- The pivot of the folding jack on a baler model's tongue. The jack must turn through 90 degrees and stay where it is put.
- Datum: the face where jack and tongue meet.
- Jack: a blind hole, 1.45 mm across and 3.3 mm deep.
- Tongue: 4.5 mm thick, with a 2.15 mm hole right through.
- A 2 x 1 mm O-ring lies on the tongue's other face. It brakes the jack when squeezed to 0.8 mm.
- Load: a 10 N finger at the jack's top, 28 mm above the pivot, against a stop 3.6 mm from the pivot. This puts about 80 N across the pin at the datum.
- Dry indoor use, 10,000 a year.

The O-ring's squeeze must come out right without adjustment, so the pin has a shoulder that sets it. The shoulder is 4.5 + 0.8 = 5.3 mm long. The pin is pressed in until the shoulder meets the jack, and the head then stands exactly 0.8 mm off the tongue.

The shoulder is 2.0 mm across and smooth, and turns in the 2.15 mm hole. The tip is 1.5 mm across and 2.8 mm long, which leaves 0.5 mm under it in the blind hole. It is knurled, so that it turns with the jack and can't work loose in its seat.

The weakest place is the tip at the datum: 80 N on 1.77 mm² is 45 MPa in shear. Bending adds to that and is to be tested.

The head is 3.6 mm across, wide enough to cover the middle of the ring's cord, and 1 mm high with a bevelled edge. Cold heading from 2 mm wire forms head and tip without cutting, and the head is painted.

CAD program (OpenSCAD, mm):

```openscad
// Jack pin, drawn from the underside of its head at z = 0; the datum, where jack and tongue meet, is at z = 5.3, and the tip points to +z.

$fn = 96;

PIN = 2;
PIN_TIP = 1.5;
RING = 0.8;  // a 2 x 1 O-ring, squeezed to brake a pivot
TONGUE_HALF = 2.25;
JACK_GRIP = 2 * TONGUE_HALF + RING;

// a pivot whose head lies under z = 0
head = 3.6;
height = 1;
length = 2.8;
c = 0.2;
top = JACK_GRIP + length;

rotate_extrude()
    polygon([
        [0, -height],
        [head / 4, -height],
        [head / 2, -height / 2],
        [head / 2, 0],
        [PIN / 2, 0],
        [PIN / 2, JACK_GRIP],
        [PIN_TIP / 2, JACK_GRIP],
        [PIN_TIP / 2, top - c],
        [PIN_TIP / 2 - c, top],
        [0, top],
    ]);
```
